This is one of two crossing levers in pliers that pull hexagonal caps off truck wheel nuts. Positions are from the pivot's centre and the tool's centreline.

- Pivot: turns freely on a 5.85 mm pin, 3.4 mm long between its seat and its head. The head has a 0.4 mm radius beneath it.
- The second lever lies flat against the inner face and must come off the same forming tools.
- Jaw: half a hexagon, open towards the centreline, 43 to 70 mm ahead. The floor's inner face is 21.4 mm off the centreline and about 25 mm wide. The jaw is centred on the plane where the levers touch.
- Handle: on the other side of the centreline, 28 mm off it at the pivot and diverging by 3.8 degrees, to about 180 mm behind.
- Load: 200 N by hand at 150 mm, with 435 N at the jaw's tip.
- Soft skins moulded on the jaw and handle must not pull off.
- Oil, water, road dirt. 5,000 a year.

The handle wants its plate on edge and the jaw wants it flat, so I cut one blank from 3.2 mm C45 strip and twist the neck a quarter turn. The twist also shifts the jaw by half a thickness, onto the plane between the levers.

The neck decides the strength. Where it has turned 55 degrees it is 14 x 3.2 mm and 37 mm behind the 435 N load. That gives about 640 MPa, so the lever is hardened to 46 HRC after forming. The neck's edges flare into the jaw without a crease.

The crank is cut in the blank, because wide plate won't bend edgewise. The wings are bent at 60 degrees with a 5 mm inside radius, which the annealed strip takes.

The pivot hole is reamed to 6 mm and countersunk to 6.8 mm on the outer face, clear of the radius under the pin's head. Two 4 mm holes in the floor key the jaw's skin, and the outward turn of the handle's end keys the other.

CAD program (CadQuery, mm):

```python
"""Front lever."""

from math import cos, radians, sin, tan
import cadquery as cq

T = 3.2  # cold-rolled strip, formed annealed and then hardened to 46 HRC
CRANK_W, CRANK_ANGLE = 18.5, 60
ELBOW_R_OUT, ELBOW_R_IN = 12, 17  # crank to handle
KNEE_OUT, KNEE_R_OUT, KNEE_IN, KNEE_R_IN = 30.5, 6, 15.5, 3  # crank to neck, below the pivot
HANDLE_W, HANDLE_RISE, HANDLE_ANGLE, HANDLE_L = 16.5, 28, 3.8, 182
FLARE_AT, FLARE_R, TIP_OUT, TIP_R = 162, 30, 13, 6  # back of the handle's end, which keys the grip
SWEEP_AT, SWEEP_R, HEEL_IN, HEEL_R = 162, 70, 1, 8.5  # belly of the handle's end
NECK_DROP, NECK_FROM, NECK_TO = 23, -21, -40.5
NECK = [(14, 0), (13, 8), (13, 23), (13.5, 39), (14, 55), (14, 71), (14, 85), (14.5, 90)]
ROOT_ANGLE, ROOT_R = 10, 3  # the neck flares into the jaw
JAW_TIP, JAW_BACK = -70, -43
FLOOR_W, WING_L, WING_ANGLE = 27, 16.5, 60  # on the middle of the plate
BEND_R, CORNER_R = 5, 3.5  # of the steel core
KEY_D, KEY_X = 4, (-64, -53)  # holes in the jaw's floor, through which the cover's two faces join
PIVOT_D = 6
COUNTERSINK_D = 6.8
NECK_X = [NECK_FROM + (NECK_TO - NECK_FROM) * row / (len(NECK) - 1) for row in range(len(NECK))]


def on_crank(side, y, angle=0):
    """Where the crank's upper (1) or lower (-1) edge meets a line through (0, y) at that angle."""
    slope = tan(radians(angle))
    x = (y - side * CRANK_W / 2 / cos(radians(CRANK_ANGLE))) / (tan(radians(CRANK_ANGLE)) - slope)
    return x, y + slope * x


def on_handle(along, across):
    c, s = cos(radians(HANDLE_ANGLE)), sin(radians(HANDLE_ANGLE))
    return along * c - across * s, HANDLE_RISE + along * s + across * c


def on_wing(along, inward=0):
    """Across and up from the middle of the jaw's floor, so far along a wing and in from its middle."""
    c, s = cos(radians(WING_ANGLE)), sin(radians(WING_ANGLE))
    return FLOOR_W / 2 + along * c - inward * s, along * s + inward * c


def neck_plane(row):
    """Across the neck at that row, with x along the plate's width. It shifts the jaw onto the plane between the levers."""
    twist = NECK[row][1]
    shift = T / 2 * twist / 90
    return cq.Plane(
        origin=(NECK_X[row], -NECK_DROP, -shift),
        xDir=(0, cos(radians(twist)), sin(radians(twist))),
        normal=(1, 0, 0),
    )


def plate_corners():
    """The flat part of a lever, from the neck round the handle and back: x, y, radius."""
    half, root = HANDLE_W / 2, NECK[0][0] / 2
    rise = half / cos(radians(HANDLE_ANGLE))
    return [
        (NECK_FROM, -NECK_DROP - root, 0),
        (*on_crank(-1, -KNEE_OUT), KNEE_R_OUT),
        (*on_crank(-1, HANDLE_RISE - rise, HANDLE_ANGLE), ELBOW_R_IN),
        (*on_handle(SWEEP_AT, -half), SWEEP_R),
        (*on_handle(HANDLE_L, -HEEL_IN), HEEL_R),
        (*on_handle(HANDLE_L, TIP_OUT), TIP_R),
        (*on_handle(FLARE_AT, half), FLARE_R),
        (*on_crank(1, HANDLE_RISE + rise, HANDLE_ANGLE), ELBOW_R_OUT),
        (*on_crank(1, -KNEE_IN), KNEE_R_IN),
        (NECK_FROM, -NECK_DROP + root, 0),
    ]


def root_corners():
    """One side of the flare from the neck into the jaw's back edge: x, half width, radius."""
    half = NECK[-1][0] / 2
    return [(JAW_BACK, half + (NECK_TO - JAW_BACK) * tan(radians(ROOT_ANGLE)), ROOT_R), (NECK_TO, half, 0)]


def channel_corners():
    """The jaw's section, from the end of one wing under the floor and back: across, up, radius."""
    miter = T / 2 * tan(radians(WING_ANGLE / 2))
    outer = [(*on_wing(WING_L, -T / 2), 0), (*on_wing(-miter, -T / 2), BEND_R + T)]
    inner = [(*on_wing(miter, T / 2), BEND_R), (*on_wing(WING_L, T / 2), 0)]
    other_wing = [(-x, y, r) for x, y, r in reversed(inner + outer)]
    return outer + other_wing + inner


def outline(workplane, corners):
    """A closed profile with rounded corners, which starts at a sharp one."""
    points = [cq.Vector(x, y) for x, y, _ in corners]
    profile = workplane.moveTo(*corners[0][:2])
    for i in range(1, len(corners)):
        corner, radius = points[i], corners[i][2]
        if not radius:
            profile = profile.lineTo(corner.x, corner.y)
            continue
        back = (points[i - 1] - corner).normalized()
        ahead = (points[(i + 1) % len(points)] - corner).normalized()
        half = back.getAngle(ahead) / 2
        start = corner + back * (radius / tan(half))
        middle = corner + (back + ahead).normalized() * (radius / sin(half) - radius)
        end = corner + ahead * (radius / tan(half))
        profile = profile.lineTo(start.x, start.y).threePointArc((middle.x, middle.y), (end.x, end.y))
    return profile.close()


def jaw():
    """The channel with the root of its neck, and the holes that key the jaw cover."""
    wide, high = on_wing(WING_L)
    channel = outline(cq.Workplane("YZ", origin=(JAW_TIP, 0, 0)), channel_corners()).extrude(NECK_TO - JAW_TIP)
    beside_neck = outline(
        cq.Workplane("XY"), [(JAW_BACK, 2 * wide, 0), *root_corners(), (NECK_TO, 2 * wide, 0)]
    ).extrude(2 * high, both=True)
    keys = cq.Workplane("XY").pushPoints([(x, 0) for x in KEY_X]).circle(KEY_D / 2).extrude(T, both=True)
    return (
        channel.cut(beside_neck)
        .cut(beside_neck.mirror("XZ"))
        .edges()
        .filter(lambda e: abs(e.Center().z - high) < 0.01 and abs(e.Length() - T) < 0.01)
        .fillet(CORNER_R)
        .cut(keys)
        .rotate((0, 0, 0), (1, 0, 0), -90)
        .translate((0, -NECK_DROP, -T / 2))
    )


plate = outline(cq.Workplane("XY"), plate_corners()).extrude(T / 2, both=True)
neck = cq.Solid.makeLoft(
    [cq.Workplane(neck_plane(row)).rect(width, T).val() for row, (width, _) in enumerate(NECK)]
)

result = (
    plate.union(cq.Workplane(obj=neck))
    .union(jaw())
    .copyWorkplane(cq.Workplane("XY", origin=(0, 0, T / 2)))
    .cskHole(PIVOT_D, COUNTERSINK_D, 90)
)
```
